A caravan's drawbar rests on a swivel post on top of a tracked mover. This part stands on the mover's deck and holds the post's bearing. Heights are from its base.

- Below: a 6 mm steel plate, under which nothing may protrude. The part rises between two deck lips 70 mm apart.
- Inside: a bronze bush, 38 mm outside, pressed in from 0 to 31.5 mm. The post turns in it.
- The post has a 25 mm neck from 33 to 41 mm, then a 37.6 mm flange up to 43.5 mm that keeps grit out. The neck is there so that the post can be kept from lifting out; depot staff must be able to release it from outside.
- The tower above starts at 48.5 mm and must turn freely.
- Loads: 2,950 N down, and 1,760 N sideways acting 127.5 mm up.
- Outdoors, with road salt; 1,500 a year.

The sideways pull makes 1,760 × 127.5 mm = 224 N m at the base, so the joint to the plate decides the diameter. Four M6 screws come up from below, countersunk in the plate, on a 49 mm circle. The worst one sees about 2.2 kN. At 60 mm outside and 38 mm inside, each thread has 2.5 mm of metal on both sides, and the part still clears the lips by 5 mm. Threads are 16 mm deep, because aluminium is softer than the screws.

The height is 44.5 mm. This surrounds the post's flange with a 0.2 mm gap against grit, and leaves 4 mm under the tower.

Three M10 holes enter from the sides at 37 mm, the middle of the neck. Set screws with dog points reach into it and keep the post down, yet back out with a key.

It is turned from 6061-T6 bar, with bore and top in one chucking, then drilled.

CAD program (OpenSCAD, mm):

```openscad
// Socket.

$fn = 96;

DECK_Z = 173;
LIP_T = 5.5;
SOCKET_TOP = 212;
SOCKET_D = 60;
SOCKET_BORE = 38;
SOCKET_PCD = 49;
SOCKET_THREAD = 16;
SOCKET_Z = DECK_Z - LIP_T;
KEEPER_Z = 204.5;
KEEPERS = [-90, 0, 90];

high = SOCKET_TOP - SOCKET_Z;
chamfer = 0.6;
eps = 0.01;

module ring() {
    rotate_extrude()
        polygon([
            [SOCKET_BORE / 2, 0],
            [SOCKET_D / 2, 0],
            [SOCKET_D / 2, high - chamfer],
            [SOCKET_D / 2 - chamfer, high],
            [SOCKET_BORE / 2 + chamfer, high],
            [SOCKET_BORE / 2, high - chamfer]
        ]);
}

module screw_hole() {
    translate([0, 0, -eps]) {
        cylinder(r = 3, h = SOCKET_THREAD + eps);
        cylinder(r = 2.5, h = SOCKET_THREAD + 4 + eps);
    }
}

module socket() {
    difference() {
        ring();
        for (a = [45 : 90 : 315])
            rotate([0, 0, a])
                translate([SOCKET_PCD / 2, 0, 0])
                    screw_hole();
        for (a = KEEPERS)
            translate([0, 0, KEEPER_Z - SOCKET_Z])
                rotate([0, 90, a])
                    cylinder(r = 5, h = SOCKET_D);
    }
}

socket();
```
